Four of these hold a motor's front bell, stator and rear bell together; 40,000 are needed a year. Distances run back from the front mounting face, which must stay free.

- Head seat: at 2.8 mm, in a pocket of 3.3 mm radius that is open to the front.
- Passage: 3.4 mm holes through front bell and stator.
- Rear bell: begins at 64.5 mm, tapped M3 x 0.5 right through. Another screw comes from behind in the same hole, with its tip at 71.5 mm.
- Working load on the worst screw: about 60 N, from bearing preload, thrust and side load on the shaft.
- Driven from the front, in a machine shop's damp air.

The length follows from two tips in one hole. At 67 mm under the head, the screw ends 69.8 mm back: 5.3 mm of thread in the rear bell, and 1.7 mm short of its opposite number.

No stock M3 has this length, and 40,000 a year justify heading it from C10C wire. The shank is 2.7 mm, close to the thread's pitch diameter, so the M3 thread is rolled up from it without cutting. The thread is 9 mm long.

The pan head is 5.5 mm across and 2.3 mm high. It lies 0.5 mm below the mounting face and has 0.55 mm of room all round. A cross recess 1.4 mm deep takes the driver.

On M3's stress area of 5.03 mm², 60 N is only 12 MPa, so tightening governs the screw, and plain low-carbon steel will do. Zinc plating keeps rust off.

The part in FreeCAD (millimetres):

```python
"""Tie screw. A pan head screw made to the stack's length, its M3 thread rolled up from the shank.

z = 0 is the head's seat, 2.8 behind the front mounting face; z points to the front.
"""

import math
import FreeCAD as App
import Part
from FreeCAD import Vector

TIE_LENGTH, TIE_THREAD, TIE_SHANK_D = 67, 9, 2.7
TIE_HEAD_D, TIE_HEAD_HIGH, CROSS, CROSS_WIDE, CROSS_DEEP = 5.5, 2.3, 2.8, 0.7, 1.4
M3 = 3


def polar(r, angle):
    return r * math.cos(math.radians(angle)), r * math.sin(math.radians(angle))


def turned(point, angle):
    """The point, turned about the axis."""
    c, s = polar(1, angle)
    return point[0] * c - point[1] * s, point[0] * s + point[1] * c


def half_section(points):
    """A closed (radius, z) outline, to be revolved about z."""
    corners = [Vector(r, 0, z) for r, z in points]
    return Part.Face(Part.makePolygon(corners + corners[:1]))


TIE_HEAD = [(TIE_SHANK_D / 2, 0), (TIE_HEAD_D / 2, 0), (TIE_HEAD_D / 2, TIE_HEAD_HIGH), (0, TIE_HEAD_HIGH)]
TIE_HEAD_R = 1
CROSS_OUTLINE = [turned(p, a) for a in range(0, 360, 90) for p in ((CROSS / 2, -CROSS_WIDE / 2), (CROSS / 2, CROSS_WIDE / 2), (CROSS_WIDE / 2, CROSS_WIDE / 2))]

thread = [(0, -TIE_LENGTH), (M3 / 2, -TIE_LENGTH), (M3 / 2, TIE_THREAD - TIE_LENGTH), (TIE_SHANK_D / 2, TIE_THREAD - TIE_LENGTH)]
tie = half_section(thread + TIE_HEAD).revolve(Vector(0, 0, 0), Vector(0, 0, 1), 360)
rim = [e for e in tie.Edges if isinstance(e.Curve, Part.Circle) and abs(e.CenterOfMass.z - TIE_HEAD_HIGH) < 1e-4]
tie = tie.makeFillet(TIE_HEAD_R, rim)

corners = [Vector(x, y, TIE_HEAD_HIGH) for x, y in CROSS_OUTLINE]
cross = Part.Face(Part.makePolygon(corners + corners[:1])).extrude(Vector(0, 0, -CROSS_DEEP))
tie = tie.cut(cross)

result = tie
Part.show(result)
```
